This housing joins a welding robot's elbow to its rolling forearm. The elbow axis is y; the roll axis runs along x at z = 210.

Elbow reducer: case 113 across, entering from y = -88, sixteen M5 on 123. Its 80 mm square motor seats at y = -62 from the other side: pilot 70, four M6 on 90.

Forearm bearing: 100 across, rear seat at x = 215, its ring held by sixteen M4 on 118. The hollow roll shaft behind it is 50 across, with a 62 × 7 seal. The roll drive, 70 across, enters from the rear face, x = 62, at y = -63, z = 190, and is held by four M5, 52 apart in y and 76 in z; its gears at x = 106 to 124 need grease. Its split pinion goes in on a 4 mm setting pin, which is then drawn out forward at y = -84, z = 185, through a port that takes an M10 × 1 plug. The torch socket needs a 34 hole in the rear face, on the roll axis.

Inside go a cable junction and its 32 mm entry; outside, bolted covers, cable clamps and a 16 mm stop pin at x = 72, z = 65.

Peak torque is 612 N m. The elbow axis rides 550 mm from the shoulder's, so keep the housing light. 400 yearly.

With arm and forearm stretched out level, each kilogram costs the shoulder 9.81 × 0.55 = 5.4 N m at the elbow axis and 9.81 × 0.765 = 7.5 N m at the forearm bearing, so I choose A356 over iron. The shape is mostly hollow, and at 400 a year a sand casting with a core gives it in one piece. Walls are about 9 mm, with draft both ways from the parting plane.

The elbow motor sits inside the hub, in a 116 mm room. An 11.5 mm floor separates it from the reducer and carries its screws.

The roll gears get a grease room of their own. A wall from x = 94 to 104 holds the shaft seal, and a dome closes round the pinion, so grease stays away from the cables. Two plugged ports fill and drain it. A third, in the dome's end, lets out the pinion's setting pin and is then plugged too.

The barrel is 140 across. Round the 100 mm bearing that leaves 20 mm of wall for the ring's screws. A side window of 114 by 106 gives access to the junction. The stop pin is seated 47 deep, since aluminium needs a long seat under that load.

CAD program (FreeCAD, mm):

```python
"""Elbow housing."""

import math
import FreeCAD as App
import Part
from FreeCAD import Vector

ELBOW_OFFSET = 210
PITCH = {3: 0.5, 4: 0.7, 5: 0.8, 6: 1, 8: 1.25, 10: 1.5}
CORE = {3: 2.5, 4: 3.3, 5: 4.2, 6: 5, 8: 6.8, 10: 8.5}
CLEAR = {3: 3.4, 4: 4.5, 5: 5.5, 6: 6.6, 8: 9, 10: 11, 16: 18}
POINT, JIG_POINT = 0.182, 0.3  # the points of a carbide drill and of a jig's twist drill, in diameters
LEAD_IN = 0.5
PLAY = 0.04
TIGHT = 0.03
DRAFT = 1.5
STOCK = 3
GAUGE, GAUGE_DEPTH = 4, 5  # two reamed holes across each joint take the mastering gauge at the axis's zero
GLAND = 1.6
MOTORS = {
    100: (100, 10, 115, 8, 95, 19, 35, 85, 34, 26, 20, 6),
    80: (80, 8, 90, 6, 70, 16, 30, 70, 26, 20, 11, 5),
    60: (60, 6, 70, 4, 50, 11, 25, 52, 26, 20, 11, 4),
    40: (40, 5, 46, 3, 30, 8, 20, 58, 30, 22, 8, 3),
}
MOTOR_PILOT = 2.5
ELBOW_CLIP_ANGLE = 150
CYCLOIDS = {
    50: (160, 182, 222, 42, 61, 68, 9, 10, 125, 8, 8, 202),
    42: (116, 133, 159, 16, 41, 63, 9, 10, 80, 16, 6, 146),
    25: (96, 113, 133, 24, 47, 61, 9, 8, 66, 16, 5, 123),
}
STOP_PIN = 16
BUFFER = 20
PORT = 32
HUB, LEG_OUT, LEG_IN, TIER_Y = 75, -88, 22, -100
HOUSE_REAR, HOUSE_FRONT, HOUSE_LOW, HOUSE_TOP, HOUSE_SIDE, HOUSE_WALL = 62, 215, 116, 255, -107, 9
BARREL, BARREL_END, CROSS_X = 70, 226, 215
LEG = [(0, 0, HUB), (203, 105, 13), (203, 132, 13), (61, 132, 13), (36, 82, -12)]  # circles that its outline is laid round
LEG_ROOM = [(0, 0, 55), (196, 106, 6), (196, 134, 6), (84, 134, 6), (36, 82, -24)]
TIER = [(52, 126), (52, 94), (57, 85), (40, 57), (58, 39), (96, 48), (157, 93), (204, 101), (204, 126)]
LEDGE_RIB, LEG_CHAMFER = (66, 214, 107, 120), 14  # under the side cover; along the front of the leg
ELBOW_STOP = (72, 65)
ELBOW_PIN_SEAT = 47
ELBOW_MOTOR_Y, ELBOW_FLOOR, MOTOR_ROOM, LEG_ANGLE = -62, 11.5, 116, 42
ELBOW_COVER_PCD = 134
SIDE_WINDOW, WINDOW_CORNER = (88, 202, 126, 232), 8
ELBOW_PLUGS = [(0, 49)]
SIDE_SCREWS = [(x, z) for x in (78, 206) for z in (124, 241)]
TOP_CLAMP_AT = (94, -75)
TOP_CLAMP_Z = 253
TOP_CLAMP_PITCH = 30
LEG_PORT = (50, -10, 97)
JUNCTION_AT, JUNCTION_Y, JUNCTION_PITCH = (169, 141), 14, 48
LEAD_CLIP_AT, ROOM_SIDE = (118, 134), 16
TORCH_SOCKET, TORCH_SOCKET_PITCH = 34, 52  # Euro central torch connector
ROLL_MODULE = 1.5
ROLL_PINION = 39
ROLL_WHEEL = 49
ROLL_ANGLE = 18
ROLL_CENTRES = ROLL_MODULE * (ROLL_PINION + ROLL_WHEEL) / 2
ROLL_Y, ROLL_Z = -ROLL_CENTRES * math.cos(math.radians(ROLL_ANGLE)), ELBOW_OFFSET - ROLL_CENTRES * math.sin(math.radians(ROLL_ANGLE))
ROLL_UNIT = 70
ADAPTER_PITCH = (52, 76)
ROLL_JOURNAL = 50
ROLL_LEAD_Z = 235.5
ROLL_LEAD_SLOT = (24, 12)
BULKHEAD, ROLL_SEAL, CHAMBER, CHAMBER_WALL, DOME, DOME_END = (94, 104), (62, 7), 46, 7, 33.5, 132
ROLL_PLUGS = (116, 186)  # grease in and out
SETTING_RADIUS = 22
SETTING_ANGLE = 280
SETTING_PORT = 10
DOME_WALL = 6
CROSS = 100
CROSS_OUTER_PCD = 118
REAR_COVER_SCREWS = [(-88, 128), (-38, 128), (-16, 252)]

X, Y, Z = Vector(1, 0, 0), Vector(0, 1, 0), Vector(0, 0, 1)


def facing(z, x):
    rotation = App.Rotation(x, z.cross(x), z, "ZXY")
    return lambda *at: App.Placement(Vector(*at), rotation)


def shifted(x, y, z=0):
    return App.Placement(Vector(x, y, z), App.Rotation())


def turned(axis, angle):
    return App.Placement(Vector(0, 0, 0), App.Rotation(axis, angle))


top, under = facing(Z, X), facing(-Z, X)
right, left = facing(-Y, X), facing(Y, X)
front, back = facing(X, Y), facing(-X, Y)
FLIP = turned(X, 180)


def polar(radius, angle):
    return radius * math.cos(math.radians(angle)), radius * math.sin(math.radians(angle))


def bolt_circle(face, pcd, count, start=0):
    return [face * shifted(*polar(pcd / 2, start + 360 * k / count)) for k in range(count)]


def grid(face, across, up):
    return [face * shifted(x * across / 2, y * up / 2) for x in (-1, 1) for y in (-1, 1)]


def pair(face, pitch):
    return [face * shifted(x * pitch / 2, 0) for x in (-1, 1)]


def raised(places, by):
    return [place * shifted(0, 0, by) for place in places]


def meshed(turn, teeth, other, toward):
    """The turn of a gear that meshes with one at that turn, and lies toward that angle from it."""
    return toward + 180 + 180 / other + (toward - turn) * teeth / other


def broken(profile):
    """A half section (r, z), with the corners that carry a third number chamfered by it."""
    points = []
    for k, (r, z, *edge) in enumerate(profile):
        for other in (profile[k - 1], profile[(k + 1) % len(profile)]) if edge else ():
            step = edge[0] / math.dist((r, z), other[:2])
            points.append((r + (other[0] - r) * step, z + (other[1] - z) * step))
        points += [] if edge else [(r, z)]
    return points


def rounded(points, radius):
    """The circles in the corners of an anticlockwise polygon; r < 0 in a hollow corner."""
    circles = []
    for k, (x, y) in enumerate(points):
        before, after = points[k - 1], points[(k + 1) % len(points)]
        u = Vector(x - before[0], y - before[1], 0).normalize()
        v = Vector(after[0] - x, after[1] - y, 0).normalize()
        bend = u.cross(v).z
        centre = Vector(x, y, 0) + (v - u) * (radius / abs(bend))
        circles.append((centre.x, centre.y, math.copysign(radius, bend)))
    return circles


def belt_line(circles):
    """The outline of a band laid anticlockwise round circles (x, y, r); r < 0 is passed on the outside."""
    onward = circles[1:] + circles[:1]
    normals = [
        math.atan2(y1 - y0, x1 - x0) - math.acos((r0 - r1) / math.hypot(x1 - x0, y1 - y0))
        for (x0, y0, r0), (x1, y1, r1) in zip(circles, onward)
    ]

    def point(circle, angle):
        x, y, r = circle
        return Vector(x + r * math.cos(angle), y + r * math.sin(angle), 0)

    edges = []
    for k, circle in enumerate(circles):
        start, end = normals[k - 1], normals[k]
        if circle[2]:
            sweep = (end - start) % (2 * math.pi) if circle[2] > 0 else -((start - end) % (2 * math.pi))
            edges.append(Part.Arc(point(circle, start), point(circle, start + sweep / 2), point(circle, end)).toShape())
        edges.append(Part.LineSegment(point(circle, end), point(onward[k], end)).toShape())
    return Part.Wire(edges)


def shrunk(circles, by):
    return [(x, y, r - by) for x, y, r in circles]


def corners(x0, x1, y0, y1, r):
    return [(x0 + r, y0 + r, r), (x1 - r, y0 + r, r), (x1 - r, y1 - r, r), (x0 + r, y1 - r, r)]


def panel(x0, x1, y0, y1, radius):
    return belt_line(corners(x0, x1, y0, y1, radius))


def disc(radius):
    return Part.Wire([Part.makeCircle(radius)])


def tapered(circles, levels):
    """A solid through the band round circles, at each (height, inset)."""
    return Part.makeLoft([belt_line(shrunk(circles, inset)).translated(Vector(0, 0, z)) for z, inset in levels], True, True)


def crowned(circles, height, edge):
    """A drafted block from z = 0 to height, with its upper edge rounded."""
    block = tapered(circles, [(0, 0), (height, height * math.tan(math.radians(DRAFT)))])
    upper = max(block.Faces, key=lambda face: face.CenterOfMass.z)
    return block.makeFillet(edge, upper.Edges)


def spun(profile):
    points = [Vector(r, 0, z) for r, z in broken(profile)]
    return Part.Face(Part.makePolygon(points + points[:1])).revolve(Vector(0, 0, 0), Z, 360)


def placed(solid, places):
    return [solid.transformed(at.toMatrix()) for at in places]


def slab(sketch, height):
    return Part.Face(sketch).extrude(Vector(0, 0, height))


def boss(places, d, height):
    return placed(spun([(0, 0), (d / 2, 0), (d / 2 - height * math.tan(math.radians(DRAFT)), height), (0, height)]), places)


def milled(places, sketch, above=0, depth=0):
    """A flat or a pocket."""
    return placed(slab(sketch, depth + above), raised(places, -depth))


def bore(places, d, depth, lead=0):
    """With a lead-in, it is a fit."""
    mouth = [(d / 2, -lead), (d / 2 + lead, 0)] if lead else []
    return placed(spun([(0, -depth), (d / 2, -depth), *mouth, (d / 2 + lead, 0.01), (0, 0.01)]), places)


def spotface(places, d, above=2 * STOCK):
    return placed(spun([(0, 0), (d / 2, 0), (d / 2, above), (0, above)]), places)


def blind(d, depth, core, deep, point=POINT):
    return spun([(0, -deep - point * core), (core / 2, -deep), (core / 2, -depth), (d / 2, -depth), (d / 2, 0.01), (0, 0.01)])


def tapped(places, d, depth):
    return placed(blind(d, depth, CORE[d], depth + 2 * PITCH[d]), places)


def tapped_through(places, d, depth):
    return placed(spun([(0, -depth), (d / 2, -depth), (d / 2, 0.01), (0, 0.01)]), places)


def gauge_hole(places, d=GAUGE, depth=GAUGE_DEPTH):
    """Reamed in a jig that takes its place from the joint's seat."""
    return placed(blind(d + 0.01, depth + 1.4, d - 0.2, depth + 1.5, JIG_POINT), raised(places, 0.5))


def key_outline(length, width):
    return belt_line([(width / 2 - length / 2, 0, width / 2), (length / 2 - width / 2, 0, width / 2)])


def tip_radius(module, teeth):
    return module * (teeth / 2 + 1)


def case_screws(size, face):
    return bolt_circle(face, CYCLOIDS[size][11], CYCLOIDS[size][9], 180 / CYCLOIDS[size][9])


SLOPE = math.tan(math.radians(DRAFT))
ELBOW_MOTOR = left(0, ELBOW_MOTOR_Y, 0) * turned(Z, -90 - LEG_ANGLE)
ELBOW_COVER_PLACE = left(0, LEG_IN, 0)
ELBOW_COVER_SCREWS = bolt_circle(ELBOW_COVER_PLACE, ELBOW_COVER_PCD, 4, 135 - LEG_ANGLE)
ROLL_DRIVE = front(HOUSE_REAR, ROLL_Y, ROLL_Z)
TORCH_SOCKET_PLACE = back(HOUSE_REAR, 0, ELBOW_OFFSET) * turned(Z, 90)
JUNCTION = right(JUNCTION_AT[0], JUNCTION_Y, JUNCTION_AT[1])
JUNCTION_SCREWS = pair(JUNCTION * under(0, 0, -9), JUNCTION_PITCH)
ELBOW_BUFFER = right(ELBOW_STOP[0], TIER_Y + 1, ELBOW_STOP[1])
ELBOW_CLIP = turned(Y, 90 - ELBOW_CLIP_ANGLE) * turned(Z, 90) * shifted(0, 0, HUB + 3)
ROLL_PLUG_PLACES = [left(x, BARREL, ELBOW_OFFSET) for x in ROLL_PLUGS]
PINION_TURN, SETTING_HOLE = meshed(0, ROLL_WHEEL, ROLL_PINION, 180 + ROLL_ANGLE), shifted(*polar(SETTING_RADIUS, SETTING_ANGLE))
SETTING_PORT_PLACE = ROLL_DRIVE * turned(Z, PINION_TURN) * SETTING_HOLE * under(0, 0, DOME_END - HOUSE_REAR)
ROLL_LEAD_WAY = back(HOUSE_REAR, ROLL_Y, ROLL_LEAD_Z)
TOP_CLAMP = top(*TOP_CLAMP_AT, TOP_CLAMP_Z)


def parted(circles, out, inward, edge):
    """A block along y, drafted both ways from y = 0, with its edges rounded."""
    block = tapered(circles, [(-inward, inward * SLOPE), (0, 0), (-out, -out * SLOPE)])
    faces = sorted(block.Faces, key=lambda face: face.CenterOfMass.z)
    block = block.makeFillet(edge, faces[0].Edges + faces[-1].Edges)
    return block.transformed(right(0, 0, 0).toMatrix())


def leg_chamfer(inset):
    """A wedge along the leg's front edge, which runs out at both ends."""
    lean = math.atan2(LEG[1][1], LEG[1][0]) + math.asin((HUB - LEG[1][2]) / math.hypot(*LEG[1][:2]))
    edge = turned(Y, -math.degrees(lean)) * shifted(0, LEG_OUT, -HUB - LEG_OUT * SLOPE)
    sections = []
    for along, size in ((0, 3), (45, LEG_CHAMFER), (185, LEG_CHAMFER), (205, 3)):
        reach = size + inset + 4
        triangle = Part.makePolygon([Vector(-4, -4, 0), Vector(reach, -4, 0), Vector(-4, reach, 0), Vector(-4, -4, 0)])
        sections += placed(triangle, [edge * front(along, 0, 0)])
    return Part.makeLoft(sections, True, True)


def blended(first, second, radius):
    """Two solids joined, with the edges along which they meet rounded."""
    joined = first.fuse(second).removeSplitter()
    old = Part.Compound([e for e in first.Edges + second.Edges if not e.Degenerated])
    meeting = []
    for e in joined.Edges:
        if not e.Degenerated:
            middle = Part.Vertex(e.valueAt((e.FirstParameter + e.LastParameter) / 2))
            if middle.distToShape(old)[0] > 1e-3:
                meeting.append(e)
    return joined.makeFillet(radius, meeting)


def elbow_outside():
    house = blended(
        parted(LEG, LEG_OUT, LEG_IN, 9),
        parted(corners(HOUSE_REAR - 5, HOUSE_FRONT + 2, HOUSE_LOW - 2, HOUSE_TOP + 2, 9), HOUSE_SIDE - STOCK, LEG_IN + 4, 3),
        3,
    )
    barrel = spun([(0, HOUSE_REAR - 4), (BARREL, HOUSE_REAR - 2), (BARREL, BARREL_END + 2), (0, BARREL_END + 4)])
    house = house.fuse(placed(barrel, [front(0, 0, ELBOW_OFFSET)])).removeSplitter()
    height = LEG_OUT + 4 - TIER_Y
    tier = tapered(rounded(TIER, 3), [(0, 0), (height, height * math.tan(math.radians(3)))])
    house = blended(house, placed(tier, [right(0, LEG_OUT + 4, 0)])[0], 3)
    house = house.cut(leg_chamfer(0))
    for added in (
        placed(crowned(corners(*LEDGE_RIB, 4), LEG_OUT + 4 - HOUSE_SIDE - 1, 2.5), [right(0, LEG_OUT + 4, 0)]),
        boss([right(0, LEG_OUT + 4, 0)], 138, 4 + STOCK),
        boss([left(0, LEG_IN - 4, 0)], 143, 4 + STOCK),
        boss([ELBOW_CLIP * shifted(0, 0, -6)], 16, 6),
        placed(crowned(corners(HOUSE_FRONT - 6, BARREL_END + 1, 206, 246, 3), 35, 1), [right(0, -38, 0)]),
    ):
        house = house.fuse(added)
    return house.removeSplitter()


def roll_chamber():
    """The grease room of the roll gears and the crossed roller bearing."""
    barrel, axis = BARREL - HOUSE_WALL - 2, front(0, 0, ELBOW_OFFSET)
    chamber = placed(spun([(0, BULKHEAD[1]), (barrel, BULKHEAD[1], 3), (barrel, 202, 3), (CHAMBER, 206), (CHAMBER, BARREL_END + 6), (0, BARREL_END + 6)]), [axis])[0]
    chamber = chamber.common(placed(slab(panel(0.5 - CHAMBER, BARREL, 0.5 - CHAMBER, BARREL, 5), BARREL_END + 6), [axis])[0])
    dome = spun([(0, 0), (28, 0), (28, BULKHEAD[1] - HOUSE_REAR - 12), (DOME, BULKHEAD[1] - HOUSE_REAR - 12), (DOME, DOME_END - HOUSE_REAR - 12, 2), (0, DOME_END - HOUSE_REAR - 12)])
    chamber = chamber.fuse(placed(dome, [ROLL_DRIVE * shifted(0, 0, 12)]))
    journal = Part.makeCylinder(ROLL_JOURNAL / 2 + 2, BULKHEAD[1] - BULKHEAD[0] + 2)
    chamber = chamber.fuse(placed(journal, [axis * shifted(0, 0, BULKHEAD[0] - 1)]))
    return chamber.removeSplitter()


def elbow_room():
    outside, axis = CHAMBER + CHAMBER_WALL, front(0, 0, ELBOW_OFFSET)
    room = placed(slab(belt_line(LEG_ROOM), LEG_IN - LEG_OUT - 2 * HOUSE_WALL), [right(0, LEG_IN - HOUSE_WALL, 0)])[0]
    room = room.cut(placed(spun([(0, 0), (68, 0), (70, 40), (0, 40)]), [right(0, ELBOW_MOTOR_Y + STOCK, 0)]))
    room = room.cut(leg_chamfer(1.4 * HOUSE_WALL))
    room = room.fuse(placed(slab(panel(HOUSE_REAR + 12, HOUSE_FRONT - 11, HOUSE_LOW + 10, HOUSE_TOP - 11, 8), 115), [right(0, ROOM_SIDE, 0)]))
    room = room.fuse(placed(spun([(0, HOUSE_REAR + 12.5), (BARREL - HOUSE_WALL - 2, HOUSE_REAR + 12.5, 3), (BARREL - HOUSE_WALL - 2, BULKHEAD[1]), (0, BULKHEAD[1])]), [axis]))
    room = room.fuse(placed(slab(panel(*SIDE_WINDOW, WINDOW_CORNER), 20), [right(0, -95, 0)]))
    room = room.cut(placed(slab(panel(-outside, BARREL, -outside, BARREL, 12), HOUSE_FRONT - BULKHEAD[0]), [axis * shifted(0, 0, BULKHEAD[0])]))
    room = room.cut(placed(spun([(0, 0), (DOME + DOME_WALL, 0), (DOME + DOME_WALL, DOME_END + DOME_WALL - HOUSE_REAR, 4), (0, DOME_END + DOME_WALL - HOUSE_REAR)]), [ROLL_DRIVE]))
    room = room.fuse(roll_chamber())
    room = room.fuse(placed(spun([(0, -LEG_IN - 6), (54, -LEG_IN - 6), (54, 50), (29, 50), (29, 77), (53, 77), (53.5, 95), (0, 95)]), [right(0, 0, 0)]))
    room = room.cut(placed(Part.makeCylinder(8, 12), [right(x, -92, z) for x, z in SIDE_SCREWS] + raised(ELBOW_COVER_SCREWS, -16)))
    room = room.cut(placed(slab(belt_line([(0, 0, STOP_PIN / 2 + 6), (-18, 10, STOP_PIN / 2 + 3)]), -ELBOW_PIN_SEAT - 6), [ELBOW_BUFFER]))
    room = room.cut(placed(slab(panel(-31, 37, -19, 19, 6), 14), [JUNCTION * shifted(0, 0, STOCK - 14)]))
    return room.removeSplitter()


flange, seat = right(0, LEG_OUT, 0), front(BARREL_END, 0, ELBOW_OFFSET)
house = elbow_outside().cut(elbow_room())
for tools in (
    spotface([flange], 140, 20),
    bore([flange], CYCLOIDS[25][1] + PLAY, ELBOW_MOTOR_Y - LEG_OUT - ELBOW_FLOOR, lead=2 * LEAD_IN),
    tapped(case_screws(25, flange), 5, 13),
    milled([right(140, HOUSE_SIDE, 190)], disc(220), 10),
    tapped([right(x, HOUSE_SIDE, z) for x, z in SIDE_SCREWS], 3, 9),
    spotface([ELBOW_BUFFER], BUFFER + 2),
    bore([ELBOW_BUFFER], STOP_PIN - TIGHT, ELBOW_PIN_SEAT, lead=LEAD_IN),
    milled([JUNCTION], panel(-34, 33, -14.9, 14.9, 10), 5),
    spotface(JUNCTION_SCREWS, 16, 30),
    bore(JUNCTION_SCREWS, CLEAR[4], 9),
    tapped_through([left(LEAD_CLIP_AT[0], LEG_IN + 4, LEAD_CLIP_AT[1])], 5, LEG_IN + 4 - ROOM_SIDE),
    tapped([ELBOW_CLIP], 5, 10),
    tapped_through(ROLL_PLUG_PLACES, 8, HOUSE_WALL + 3),
    gauge_hole([top(0, LEG_OUT + 13, HUB - 2), left(CROSS_X + 3, BARREL, ELBOW_OFFSET)]),
    milled([TOP_CLAMP], panel(-26, 26, -55, 7, 7), 20),
    tapped_through(pair(TOP_CLAMP, TOP_CLAMP_PITCH), 4, 12),
    spotface([ELBOW_COVER_PLACE], 148),
    bore([ELBOW_COVER_PLACE], MOTOR_ROOM, LEG_IN - ELBOW_MOTOR_Y),
    tapped(ELBOW_COVER_SCREWS, 4, 10),
    bore([ELBOW_MOTOR], MOTORS[80][4] + PLAY, MOTOR_PILOT + GLAND, lead=LEAD_IN),
    tapped_through(bolt_circle(ELBOW_MOTOR * under(0, 0, -ELBOW_FLOOR), MOTORS[80][2], 4, 45), 6, ELBOW_FLOOR),
    tapped_through([ELBOW_MOTOR * under(x, -y, -ELBOW_FLOOR) for x, y in ELBOW_PLUGS], 8, ELBOW_FLOOR),
    spotface([seat], 2 * BARREL + 20),
    bore([seat], CROSS + PLAY, BARREL_END - CROSS_X, lead=LEAD_IN),
    tapped(bolt_circle(seat, CROSS_OUTER_PCD, 16), 4, 10),
    bore([front(BULKHEAD[1], 0, ELBOW_OFFSET)], *ROLL_SEAL, lead=LEAD_IN),
    milled([back(HOUSE_REAR, 0, 0)], panel(-140, 100, -310, -HOUSE_LOW - 3, 0), 20),
    bore([ROLL_DRIVE * FLIP], ROLL_UNIT + PLAY, 31, lead=LEAD_IN),
    bore([ROLL_DRIVE * FLIP], 2 * tip_radius(ROLL_MODULE, ROLL_PINION) + 1.5, BULKHEAD[1] - HOUSE_REAR),
    tapped_through([SETTING_PORT_PLACE], SETTING_PORT, DOME_WALL),
    tapped_through(grid(ROLL_DRIVE * FLIP, *ADAPTER_PITCH), 5, 13),
    milled([ROLL_LEAD_WAY], key_outline(*ROLL_LEAD_SLOT), 0, 14),
    tapped([back(HOUSE_REAR, y, z) for y, z in REAR_COVER_SCREWS] + pair(TORCH_SOCKET_PLACE, TORCH_SOCKET_PITCH), 4, 9),
    bore([TORCH_SOCKET_PLACE], TORCH_SOCKET, 14),
    spotface([back(*LEG_PORT)], PORT + 8),
    bore([back(*LEG_PORT)], PORT, 24),
):
    house = house.cut(tools)

result = house.removeSplitter()
Part.show(result)
```
